To see past its own brushes, a driverless sweeper holds a dome-shaped safety lidar out in front of each roof corner, looking down; on the right it sits 595 mm from the machine's middle and 1,143 mm above the road, and the arm that carries it reaches about 250 mm out from the curved roof skin, 40 degrees outward from straight ahead. The lidar has a 64 mm flange sealed by an O-ring, a 16 mm plug and three M4 screws at 27 mm radius, one toward the roof and two 135 degrees to either side of it; at the roof, three M5 screws come from inside: seen along the arm, two are 22 mm above a 14 mm cable hole and 24 mm to either side, and one is 32 mm below it. People will pull on its end with 200 N, it lives outdoors, and 150 a year are needed.

The arm should be light, closed against rain and hollow for the cable. Rotational moulding gives that in one piece from a cheap mould, so it is HDPE with a 4 mm wall, drilled afterwards.

It grows from 98 × 80 mm at the tip toward 132 × 114 mm at the root, where the bending is greatest. The root is a closed wall that follows the roof's curve, so the arm seats all round and the screws have something to hold. A pull of 200 N at 250 mm is 50 N m; over the 54 mm between upper and lower screws that is about 0.9 kN, shared by the upper two.

The belly is flat, so the O-ring seals, and it rises 4 degrees toward the tip. Plastic this thin won't hold a screw thread for long, so the holes are 6 and 7 mm, for M4 and M5 rivet nuts. A 20 mm hole passes the lidar's plug.

With a bare joint between root and roof, water running down the roof could creep in at the cable hole, and with no drain it could stand as high as that hole, which is above the lidar's plug. So at fitting, 1 mm butyl tape, which sticks to HDPE, goes between root and roof, all round outside the screws; they are tightened again a day later, when the tape has spread. Any water that still gets in leaves by a 5 mm drain hole through the belly, close to the root on the inboard side, where the belly is lowest; less than 1 mm stays behind.

The part in CadQuery (millimetres):

```python
"""Right sensor arm, in its own frame: the origin is the middle of its tip, x runs level toward the roof, and z is up.

It is drawn as the left arm and then mirrored. The roof is drawn in the machine's frame: x rearward, y to the right, z up from the road."""

import math
import cadquery as cq

BOND = 0.2
ROOF_LINE = [(54, 800), (77, 936), (120, 1146), (168, 1252), (225, 1328), (302, 1395), (417, 1461), (580, 1512), (780, 1542), (1050, 1566), (1500, 1589), (2220, 1599)]
ROOF_HALF = 587
ROOF_FOOT = 866
ROOF_LEAN = 2
BOW_SPAN, NOSE_BOW = 600, 30  # how far nose and roof fall away at 600 from the middle
ROOF_EDGE_R = 90
SONAR_HOLE = 20
POD_AT, POD_ANGLE, POD_TIP, POD_ROOT, POD_LENGTH, POD_WALL, POD_HOLE, DOME_X = (-36, 632, 1187), 40, (98, 80), (132, 114), 340, 4, 14, 58
POD_DROP = 7  # of the root's middle: the arm's top is nearly level, and its belly falls
POD_DRAIN, POD_DRAIN_AT = 5, (40, 182)  # through the belly; so far inboard of the dome sensor's middle, and toward the root
DOME_SCREW_R = 27
DOME_SCREW_ANGLES = (90, 225, 315)
NUT_HOLE = {4: 6, 5: 7}


def sin(a):
    return math.sin(math.radians(a))


def cos(a):
    return math.cos(math.radians(a))


def tan(a):
    return math.tan(math.radians(a))


def pierce(d, plane, spots=((0, 0),), depth=POD_WALL + 3):
    """Pins to cut round holes with, reaching to both sides of a plane."""
    return cq.Workplane(plane).pushPoints(list(spots)).circle(d / 2).extrude(depth, both=True)


def roof_body(inset=0):
    """The black canopy as a solid, inset from its outer face."""
    line = cq.Edge.makeSpline([cq.Vector(x, z, 0) for x, z in ROOF_LINE])
    stations = [(k / 26) ** 1.4 for k in range(27)]
    marks = []
    for s in stations:
        along = line.tangentAt(s)
        marks.append((line.positionAt(s), cq.Vector(along.y, -along.x, 0)))
    sections = []
    for y, drop in ((-BOW_SPAN, NOSE_BOW), (0, 0), (BOW_SPAN, NOSE_BOW)):
        top = [spot + inward * (drop + inset) for spot, inward in marks]
        sections.append(
            cq.Workplane("XZ", origin=(0, y, 0))
            .spline(top, parameters=stations)
            .lineTo(top[-1].x, 700)
            .lineTo(top[0].x, 700)
            .close()
            .val()
        )
    flanks = [(side * (ROOF_HALF - inset - (z - ROOF_FOOT) * tan(ROOF_LEAN)), z) for side, z in ((-1, 820), (1, 820), (1, 1700), (-1, 1700))]
    return (
        cq.Workplane(obj=cq.Solid.makeLoft(sections))
        .intersect(cq.Workplane("YZ").polyline(flanks).close().extrude(2300))
        .edges()
        .filter(lambda edge: edge.Length() > 2200)
        .fillet(ROOF_EDGE_R - inset)
    )


def pod_plane():
    """The left sensor arm's axis, from its tip to the roof."""
    return cq.Plane(origin=(POD_AT[0], -POD_AT[1], POD_AT[2]), xDir=(cos(POD_ANGLE), sin(POD_ANGLE), 0), normal=(0, 0, 1))


def pod_roof(outset=0):
    """The roof, in the left sensor arm's own frame."""
    return roof_body(-outset).val().moved(cq.Location(pod_plane()).inverse)


def pod_root(roof, across, up):
    """The roof's tangent plane where a line along the arm meets it."""
    start = cq.Vector(0, across, up)
    inside = cq.Edge.makeLine(start, start + cq.Vector(POD_LENGTH, 0, 0)).intersect(roof)
    hit = min((vertex.Center() for vertex in inside.Vertices()), key=lambda p: p.x)
    face = roof.facesIntersectedByLine(start, cq.Vector(1, 0, 0))[0]
    return cq.Plane(origin=hit, normal=face.normalAt(hit))


def pod_body(inset):
    sections = []
    for x in (inset, POD_LENGTH):
        w, h = (tip + (root - tip) * x / POD_LENGTH - 2 * inset for tip, root in zip(POD_TIP, POD_ROOT))
        section = cq.Sketch().rect(w, h).vertices().fillet(17 - inset).reset()
        sections.append(section.moved(cq.Location((0, -POD_DROP * x / POD_LENGTH, x))))
    return cq.Workplane("YZ").placeSketch(*sections).loft().faces("<X").edges().fillet(14 - inset)


def dome_plane():
    """Under the sensor arm's tip, in the arm's own frame."""
    slope = ((POD_ROOT[1] - POD_TIP[1]) / 2 + POD_DROP) / POD_LENGTH
    return cq.Plane(origin=(DOME_X, 0, -POD_TIP[1] / 2 - slope * DOME_X), xDir=(0, 1, 0), normal=(-slope, 0, -1))


def make_left_sensor_arm():
    roof = pod_roof()
    seat = cq.Workplane(obj=roof).translate((-BOND / 2, 0, 0))
    room_end = cq.Workplane(obj=pod_roof(POD_WALL)).translate((-BOND / 2, 0, 0))
    room = pod_body(POD_WALL).cut(room_end)
    arm = pod_body(0).cut(seat).cut(room)

    # the dome sensor's plug and its three rivet nuts, and the drain
    dome_screws = [(DOME_SCREW_R * cos(angle), DOME_SCREW_R * sin(angle)) for angle in DOME_SCREW_ANGLES]
    arm = (
        arm.cut(pierce(SONAR_HOLE, dome_plane()))
        .cut(pierce(NUT_HOLE[4], dome_plane(), dome_screws))
        .cut(pierce(POD_DRAIN, dome_plane(), [POD_DRAIN_AT]))
    )

    # the cable and three rivet nuts, through the root
    arm = arm.cut(pierce(POD_HOLE, pod_root(roof, 0, 0)))
    for across, up in ((-24, 22), (24, 22), (0, -32)):
        arm = arm.cut(pierce(NUT_HOLE[5], pod_root(roof, across, up)))
    return arm


result = make_left_sensor_arm().mirror("XZ")
```
